Please design the removable panel that closes the compressor space at the front of a floor-standing lab machine. Service staff take it off forwards. Heights are from the ground, widths from the centre line.

It lies against two steel posts with 5 mm round edges, which stand from 298 to 348 mm on each side and from 132 to 696 mm high. Their walls are 4 mm thick and may be drilled and tapped. A rubber footrest mat lies just in front, with its top at 136 mm. A sloping apron starts above, at about 677 mm.

A sheet-metal recess for the meltwater bottle is carried on the panel's back. Inside it is 180 mm wide, centred, and goes from 236 to 418 mm high. The bottle with its lid is 173 mm wide and 164 mm high, and slides out by hand, full.

Expect knocks from shoes and wiping with 70% ethanol. Yearly number: 200.

A flat cover with one opening needs no tooling, so this is 2 mm DC01 steel, laser cut and powder coated against wiping and scuffs.

The panel is 648 mm wide and runs from 136.5 to 674 mm high. The lower edge passes 0.5 mm above the mat, so the panel comes off forwards with the mat in place. The upper edge stays about 3 mm below the apron.

The bottle's opening is 180 mm wide and 182 mm high, with 6 mm corners. I set it 0.5 mm lower than the recess, from 235.5 to 417.5 mm. The panel's edge then lies below the recess floor, and a full bottle can't catch on it as it slides out. Above the lid 17.5 mm stays free.

Eight 4.5 mm holes take M4 screws into the posts, four a side at 165 mm spacing. At 312 mm from the centre line they meet the posts' flat faces and keep 12 mm from the panel's edge.

The model, in build123d:

```python
"""Front panel."""

from build123d import *

X, Y, Z, O, CUT = Vector(1, 0, 0), Vector(0, 1, 0), Vector(0, 0, 1), (0, 0, 0), Mode.SUBTRACT
CLEAR = {3: 3.4, 4: 4.5, 5: 5.5, 6: 6.6, 8: 9}


def at(point, way=Z):
    """A place whose z points along way; where way lies level, its x points up."""
    return Plane(origin=point, x_dir=X if abs(way.Z) == 1 else Y if way.Z else Z, z_dir=way).location


SHEET = 2
FLOOR = 132
WAIST = 675
FRONT_HALF = 324
FRONT_SCREWS = [(x, -SHEET, 158 + 165 * k) for x in (-312, 312) for k in range(4)]
BAY_W = 180
BAY_H = 182
BAY_Z = 236
MAT = 4


def block(xs, ys, zs, r=0, mode=Mode.ADD):
    prism([(xs[0], ys[0]), (xs[1], ys[0]), (xs[1], ys[1]), (xs[0], ys[1])], zs, r=r, mode=mode)


def prism(outline, span, plane=Plane.XY, r=0, mode=Mode.ADD):
    with BuildSketch(plane.offset(span[0])) as s:
        Polygon(*outline, align=None)
        if r:
            fillet(s.vertices(), r)
    extrude(s.sketch, span[1] - span[0], dir=plane.z_dir, mode=mode)


def window(place, w, h, r, reach):
    with BuildSketch(Plane(place)) as s:
        RectangleRounded(w, h, r)
    extrude(s.sketch, reach, both=True, mode=CUT)


def rods(d, length, points=(O,), way=Z, mode=Mode.ADD):
    with Locations(*[at(p, way) for p in points]):
        Cylinder(d / 2, length, align=(Align.CENTER, Align.CENTER, Align.MIN), mode=mode)


def holes(d, depth, points=(O,), way=Z):
    rods(d, depth, points, way, CUT)


with BuildPart() as p:
    block((-FRONT_HALF, FRONT_HALF), (-SHEET, 0), (FLOOR + MAT + 0.5, WAIST - 1))
    window(at((0, 0, BAY_Z + BAY_H / 2 - 0.5), Y), BAY_H, BAY_W, 6, 5)
    holes(CLEAR[4], SHEET, FRONT_SCREWS, Y)

result = p.part
```
